Design the small gear on the wrist servo of a robot hand. It turns an idler, which turns the wrist.

- Servo shaft: 15-tooth straight-sided spline, 5.86 mm over the teeth and 4.96 mm at the root, 4.4 mm long, with an M3 thread in its end. The shaft's neck ends level with the idler's near face.
- Idler: 34 teeth, module 0.6, 20° pressure angle, 6.5 mm wide, its axis 16.2 mm from the servo's.
- An M3 button screw with a 7 mm washer, 0.5 mm thick, must hold the gear on the shaft.

The servo gives 2 N·m all day and 3.8 N·m at peak, in both directions, at up to 240°/s. The gears run under a rubber cover. We build 200 hands a year.

The centre distance leaves 20 teeth: 0.6 × (34 + 20)/2 = 16.2 mm. At peak the tooth force is 3.8 N·m / 6 mm = 633 N. Over a 6.5 mm face, with a form factor of 0.32, the tooth root sees 633 / (6.5 × 0.6 × 0.32) = about 510 MPa. That calls for 16MnCr5, case-hardened to 58 HRC.

The blank is turned, the spline broached and the teeth hobbed. Teeth are 0.05 mm thin at the pitch circle for backlash.

The face width has to hold both the spline and the screw. The spline takes 4.5 mm, 0.1 mm more than the shaft's, so the washer clamps the gear and not the shaft's end. The other 2 mm is a 7.5 mm recess for the washer and most of the screw head. It leaves 1.5 mm of steel under the tooth roots, the thinnest ring in the part.

The model, in CadQuery:

```python
"""Wrist pinion."""

import math
import cadquery as cq

MODULE = 0.6
PINION_TEETH = 20
GEAR_W = 6.5
BACKLASH = 0.05
MOTOR_SPLINE = (5.9, 5)
SPLINE_TEETH = 15


def spline_corners(outer, root):
    return [((outer if k % 2 == 0 else root) / 2 * math.cos(math.pi * k / SPLINE_TEETH), (outer if k % 2 == 0 else root) / 2 * math.sin(math.pi * k / SPLINE_TEETH)) for k in range(2 * SPLINE_TEETH)]


def gear_outline(teeth):
    """Involute teeth, 20 degrees, the first on +u."""
    pitch = MODULE * teeth / 2
    base, tip, root = pitch * math.cos(math.radians(20)), pitch + MODULE, pitch - 1.25 * MODULE
    involute = lambda r: math.tan(a := math.acos(min(base / r, 1))) - a
    half = lambda r: (math.pi * MODULE / 2 - BACKLASH) / (2 * pitch) + involute(pitch) - involute(r)
    polar = lambda r, a: (r * math.cos(a), r * math.sin(a))
    step = 2 * math.pi / teeth
    wire = cq.Workplane("XY").moveTo(*polar(root, -half(root)))
    for a in (k * step for k in range(teeth)):
        wire = (
            wire.threePointArc(polar(pitch, a - half(pitch)), polar(tip, a - half(tip)))
            .threePointArc(polar(tip, a), polar(tip, a + half(tip)))
            .threePointArc(polar(pitch, a + half(pitch)), polar(root, a + half(root)))
            .threePointArc(polar(root, a + step / 2), polar(root, a + step - half(root)))
        )
    return wire.close()


PINION_SEAT = 4.5

spline = cq.Workplane("XY").polyline(spline_corners(*MOTOR_SPLINE)).close().extrude(PINION_SEAT)

gear = (
    gear_outline(PINION_TEETH)
    .extrude(GEAR_W)
    .cut(spline)
    .faces(">Z")
    .workplane(origin=(0, 0, GEAR_W))
    .hole(7.5, GEAR_W - PINION_SEAT)
)

result = gear
```
